Belt drives run along both flanks of a robot's forearm and must be shut off from wet fibre and from fingers.

- The cover closes on a flat rim, over a bead of form-in-place sealant. From the wrist axis backward, the rim's outline is a smooth band round circles of radius 63 mm at 0, 72 mm at 310 mm and 42 mm at 435 mm.
- The forearm offers M4 threads on the centreline at 59.5 mm ahead of the axis and 471 mm behind it, and at ±61 mm, 110 mm behind, and ±67 mm, 310 mm behind.
- Pulleys of 52 mm diameter stand 16 mm above the rim: one on the wrist axis, the other 325 mm behind on the left flank or 225 mm on the right. Behind them nothing rises above the rim.
- It comes off for belt changes.
- 600 a year, for both flanks together.

The rim and threads are symmetrical about the centreline, so one shape can serve both flanks. That puts 600 pieces a year on a single mould, enough for injection-moulded ABS.

The cover is 21 mm high with a 3 mm wall, leaving 2 mm over the pulleys. Behind the rearmost pulley it slopes down, since nothing there needs the height. The sides lean 3° to leave the mould.

Each screw sits in a notch open to the side, on a 4 mm foot, so the screws are short and easy to reach. The wall runs round each notch, 2.6 mm thick there, to keep the inside closed, and meets the shell with a 1.5 mm inside radius to avoid a sharp corner at a loaded place. The two end screws are 530 mm apart, and a moulding's length varies, so their holes are slots 6 mm long under the heads.

CAD program (CadQuery, mm):

```python
"""Side cover. The rim is z = 0; x runs forward along the forearm, and the wrist axis lies at x = 800."""

import math
import cadquery as cq


def polar(r, angle, at=(0, 0)):
    return at[0] + r * math.cos(math.radians(angle)), at[1] + r * math.sin(math.radians(angle))


def inset(circles, by):
    return [(x, y, r - by) for x, y, r in circles]


FOREARM = 800  # x of the wrist axis
DRAFT = 1.5
LEAD = 0.5  # edges that stay below this height lie on the rim, and are not rounded
CLEAR = 4.5  # for M4
COVER_WALL, COVER_FOOT, NOTCH_D = 3, 4, 10
SIDE_COVER = [(FOREARM, 0, 63), (490, 0, 72), (365, 0, 42)]
SIDE_COVER_EDGE = [SIDE_COVER[0], SIDE_COVER[1], SIDE_COVER[2], SIDE_COVER[1]]
SIDE_COVER_HEIGHT, SIDE_COVER_ROUND, RAMP_FROM, RAMP_TO, RAMP_LOW = 21, 7, 440, 315, 7
RAMP_ROUND = 300
SIDE_COVER_BOLTS = [(FOREARM + 59.5, 0), (690, 61), (490, 67), (329, 0), (490, -67), (690, -61)]
FLANK = math.degrees(math.acos((72 - 63) / (FOREARM - 490)))  # direction square to the long straight side
NOTCH_WAYS = [0, FLANK, 90, 180, -90, -FLANK]  # from each screw to the nearest point of the edge
SIDE_COVER_SLOT = 6  # for the two end screws, under their heads: a moulding's length varies


def slab(circles, height, taper=0, z=0):
    """A drafted slab inside a band laid anticlockwise round circles (x, y, r)."""
    pairs = list(zip(circles, circles[1:] + circles[:1]))
    ways = [
        math.degrees(math.atan2(b[1] - a[1], b[0] - a[0]) - math.acos((a[2] - b[2]) / math.dist(a[:2], b[:2])))
        for a, b in pairs
    ]
    band = cq.Workplane("XY", origin=(0, 0, z)).moveTo(*polar(circles[0][2], ways[-1], circles[0]))
    for (a, b), arrive, leave in zip(pairs, ways[-1:] + ways[:-1], ways):
        sweep = (leave - arrive) % 360
        band = band.threePointArc(polar(a[2], arrive + sweep / 2, a), polar(a[2], leave, a))
        band = band.lineTo(*polar(b[2], leave, b))
    return band.close().extrude(height, taper=taper)


def side_cover_body(wall):
    top = SIDE_COVER_HEIGHT - wall
    start, low, high = RAMP_TO - 20, RAMP_LOW - 2 - wall, top - 0.01
    slope = math.degrees(math.atan2(high - low, RAMP_FROM - start))
    centre = (RAMP_FROM + RAMP_ROUND * math.tan(math.radians(slope / 2)), high - RAMP_ROUND)
    ramp = (
        cq.Workplane("XZ")
        .moveTo(start, low)
        .lineTo(*polar(RAMP_ROUND, 90 + slope, centre))
        .threePointArc(polar(RAMP_ROUND, 90 + slope / 2, centre), (centre[0], high))
        .lineTo(FOREARM + 90, high)
        .lineTo(FOREARM + 90, 40)
        .lineTo(start, 40)
        .close()
        .extrude(100, both=True)
    )
    return (
        slab(inset(SIDE_COVER_EDGE, wall - 1), top, 3)
        .cut(ramp)
        .edges("not |Y")
        .filter(lambda e: e.BoundingBox().zmin > 0.5)
        .fillet(SIDE_COVER_ROUND - wall)
    )


# Each screw's head lies in a notch that is open to the side
notches = [
    [(*point, NOTCH_D / 2), (*polar(NOTCH_D, way, point), NOTCH_D / 2)]
    for point, way in zip(SIDE_COVER_BOLTS, NOTCH_WAYS)
]

# The wall runs round each notch, and meets the shell with an inside radius
hollow = side_cover_body(COVER_WALL)
for (x, y), way, notch in zip(SIDE_COVER_BOLTS, NOTCH_WAYS, notches):
    ux, uy = polar(1, way)

    def on_shell(e):
        """Leaves out the rim, and the seams between the notch's round end and its flat sides."""
        c = e.Center()
        return e.BoundingBox().zmax > LEAD and abs((c.x - x) * ux + (c.y - y) * uy) > 0.01

    around = cq.selectors.BoxSelector(
        (x - NOTCH_D, y - NOTCH_D, -1), (x + NOTCH_D, y + NOTCH_D, SIDE_COVER_HEIGHT + 1), boundingbox=True
    )
    hollow = (
        hollow.cut(slab(inset(notch, 0.5 - COVER_WALL), SIDE_COVER_HEIGHT, -DRAFT))
        .edges(around)
        .filter(on_shell)
        .fillet(COVER_WALL / 2)
    )

cover = side_cover_body(0).cut(hollow)
for notch in notches:
    cover = cover.cut(slab(notch, SIDE_COVER_HEIGHT, -DRAFT, COVER_FOOT))

# Clearance holes, and slots at the two ends
ends = SIDE_COVER_BOLTS[::3]
holes = (
    cq.Workplane("XY")
    .pushPoints([p for p in SIDE_COVER_BOLTS if p not in ends])
    .circle(CLEAR / 2)
    .extrude(COVER_FOOT)
)
slots = cq.Workplane("XY").pushPoints(ends).slot2D(SIDE_COVER_SLOT, CLEAR).extrude(COVER_FOOT)

result = cover.cut(holes).cut(slots)
```
